Sludge is wiped out of a vehicle's oil and fuel tanks through a hand opening low in the tank wall. This piece closes that opening.

- Seats on a rubber gasket, 2 mm thick before tightening, 260 mm outside and 200 mm inside.
- Behind the gasket is a steel ring with eight M8 threads on a 230 mm circle.
- The face of the housing's side wall is 74 mm from the tank's wall. The piece, its screws and a spanner share that space with the 12 mm ring.
- It comes out through an opening in the side wall, 610 mm high. At one tank this is 642 mm wide; at the other it is 297 mm wide, and its nearer edge is only 140 mm to the side of the piece's centre.
- Pressure: at most 3 kPa at the opening's centre.
- Oil, diesel and damp.
- Removed perhaps once a year; 40 pieces are built yearly.

Space decides the form: a flat disc, with no dish or handle, leaves the most room for a spanner behind the side wall. It matches the gasket at 260 mm across. At one tank its rim clears the opening's edge by only 10 mm, but it comes straight out at both.

Strength hardly matters. Three kilopascals on a plate held at a radius of 115 mm give about 3 MPa at 4 mm thick. The thickness is there to press the gasket evenly between screws that stand 88 mm apart.

The disc is laser-cut from S235 and painted. Its eight 9 mm holes clear M8 screws on the 230 mm circle. They are evenly spaced, so the cover fits in any of eight positions, which helps when it is put back by feel.

The model, in build123d:

```python
"""Cleaning cover."""

from math import cos, radians, sin
from build123d import *

CLEAN_OUT_D = 200
CLEAN_RING_D = 260
CLEAN_COVER_T = 4


def polar(r, angle, centre=(0, 0)):
    return centre[0] + r * cos(radians(angle)), centre[1] + r * sin(radians(angle))


def ring_of(pcd, count, start=0):
    return [polar(pcd / 2, start + 360 * k / count) for k in range(count)]


CLEAN_SCREWS = ring_of((CLEAN_OUT_D + CLEAN_RING_D) / 2, 8)
t = CLEAN_COVER_T
hole_d = 9
opening = False

with BuildPart() as disc:
    with BuildSketch():
        Circle(CLEAN_RING_D / 2)
        if opening:
            Circle(CLEAN_OUT_D / 2, mode=Mode.SUBTRACT)
        with Locations(*CLEAN_SCREWS):
            Circle(hole_d / 2, mode=Mode.SUBTRACT)
    extrude(amount=t)

result = disc.part
```
